A carton conveyor is driven by a round belt that rises from a motor pulley to a roller above. The pulley hangs low, where a hand could reach up from under the machine. It needs a cover.

- Datum: the motor plate's face, with the shaft axis as centre. The plate is 100 mm wide.
- The plate has two M4 threads, 43 mm to each side of the axis and level with it.
- Four M6 cap screws hold the motor. Their heads, 10 mm across and 6 mm high, stand on the plate's face 36.75 mm to each side of the axis and as far above and below it.
- The pulley is 50 mm across and lies 20.6 to 42.6 mm out from the plate. The shaft ends at 49.7 mm.
- The belt is 5 mm thick. Its two strands leave straight upward, 21.5 mm to each side of the axis and 36.6 mm out from the plate, and must stay free.
- Fingers must not reach the nip from below, from the sides or from the front.
- The cover comes off without disturbing motor or belt.
- It takes a push by hand, and splashes of drink.
- 60 a year.

Only the belt's way at the top has to stay open, so the guard is a hat section round the pulley with a tongue folded across each end. It is laser cut and bent from 1.52 mm stainless 304, which needs no paint against splashes.

The hat is 64 mm wide outside. That leaves 5.5 mm beside the 50 mm pulley. It stands 54 mm out, so its inner face clears the shaft's end by 2.8 mm. The lower tongue lies 35 mm below the axis, 8.5 mm clear of the pulley. It is 56 mm wide and folds back toward the plate between the planes of the side walls, which leaves only narrow slits at the corners and needs no welding.

Two flanges reach out to the plate's full 100 mm and take the M4 screws through 4.5 mm holes. Both screws lie outside the hat, so a key reaches them from the front.

An open top would not keep fingers out. It would measure 61 by 52 mm, only 30 mm above the axis, so a hand that comes up past the front or a side could bend over the rim into the nip. A second tongue therefore lies 37 mm above the axis, with an 8 mm slot for each strand of the belt. The slots are open toward the plate and end 41 mm out from it, so that the cover still comes off forward. The belt enters the pulley's groove 16 mm above the axis, 21 mm below the tongue's upper face; behind an 8 mm slot ISO 13857 asks for 20 mm.

The upper tongue is 56 mm wide at its bend and 66 mm behind it. Near the plate it narrows to 60 mm, to pass between the heads of the motor's screws. Outside each slot it leaves a strip 7.5 mm wide and 40 mm long, which alone would bend for good at a push of about 15 N on its end. So each side wall rises in an ear to 0.5 mm under the strip, and carries it when it is pushed. The tongues are bent before the side walls, whose ears then swing in under the upper one.

The part in CadQuery (millimetres):

```python
"""Pulley guard, against a hand from under the machine; its top leaves only the belt's way open. z points out from the motor plate, y up."""

import cadquery as cq

THIN = 1.52
BEND_RADIUS = {THIN: 2}
CLEAR = {4: 4.5}
LINE_PLATE_W = 100
PULLEY_GUARD, PULLEY_GUARD_SCREWS = (64, 60, 54), [(-43, 0), (43, 0)]
CORD_R = 21.5
BELT_TONGUE, BELT_SLOT = 37, (8, 41)  # the upper tongue's height above the axis; its slots' width, and their end from the plate

w, h, deep = PULLEY_GUARD
r = BEND_RADIUS[THIN]

# Side walls, front and screw flanges
side = [(LINE_PLATE_W / 2, THIN), (w / 2, THIN), (w / 2, deep)]
inside = [(LINE_PLATE_W / 2, 0), (w / 2 - THIN, 0), (w / 2 - THIN, deep - THIN)]
outline = side + [(-x, z) for x, z in side[::-1]] + [(-x, z) for x, z in inside] + inside[::-1]
guard = (
    cq.Workplane("XZ", origin=(0, h / 2, 0))
    .polyline(outline)
    .close()
    .extrude(h)
    .edges("|Y").edges(">>Z[-2]").fillet(r)
    .edges("|Y").edges(">Z").fillet(r + THIN)
    .edges(cq.selectors.BoxSelector((-w / 2 - 1, -1, 1), (w / 2 + 1, 1, 2))).fillet(r)
    .edges(cq.selectors.BoxSelector((-w / 2 - 1, -1, -1), (w / 2 + 1, 1, 1))).fillet(r + THIN)
)

# Upper and lower tongues
low = -h / 2 - 5
tongues = (
    cq.Workplane("YZ", origin=(-(w - 8) / 2, 0, 0))
    .polyline([
        (BELT_TONGUE, 1), (BELT_TONGUE, deep), (low, deep), (low, 1),
        (low + THIN, 1), (low + THIN, deep - THIN), (BELT_TONGUE - THIN, deep - THIN), (BELT_TONGUE - THIN, 1),
    ])
    .close()
    .extrude(w - 8)
    .edges("|X").edges(">>Z[-2]").fillet(r)
    .edges("|X").edges(">Z").fillet(r + THIN)
)

# Behind its bend the upper tongue reaches over the side walls; near the plate it passes between the motor screws' heads
strip = (
    cq.Workplane("XZ", origin=(0, BELT_TONGUE, 0))
    .polyline([(-30, 1), (30, 1), (30, 8), (33, 8), (33, 48), (-33, 48), (-33, 8), (-30, 8)])
    .close()
    .extrude(THIN)
)
slots = (
    cq.Workplane("XZ", origin=(0, BELT_TONGUE + 1, 0))
    .pushPoints([(-CORD_R, BELT_SLOT[1] / 2), (CORD_R, BELT_SLOT[1] / 2)])
    .rect(*BELT_SLOT)
    .extrude(THIN + 2)
)
guard = guard.union(tongues).union(strip).cut(slots)

ear = BELT_TONGUE - THIN - 0.5  # carries the strip outside each slot
for x in (-w / 2, w / 2 - THIN):
    guard = guard.union(
        cq.Workplane("XY", origin=(x, h / 2, 8)).box(THIN, ear - h / 2, 46 - 8, centered=False)
    )

screws = cq.Workplane("XY").pushPoints(PULLEY_GUARD_SCREWS).circle(CLEAR[4] / 2).extrude(THIN)
result = guard.cut(screws)
```
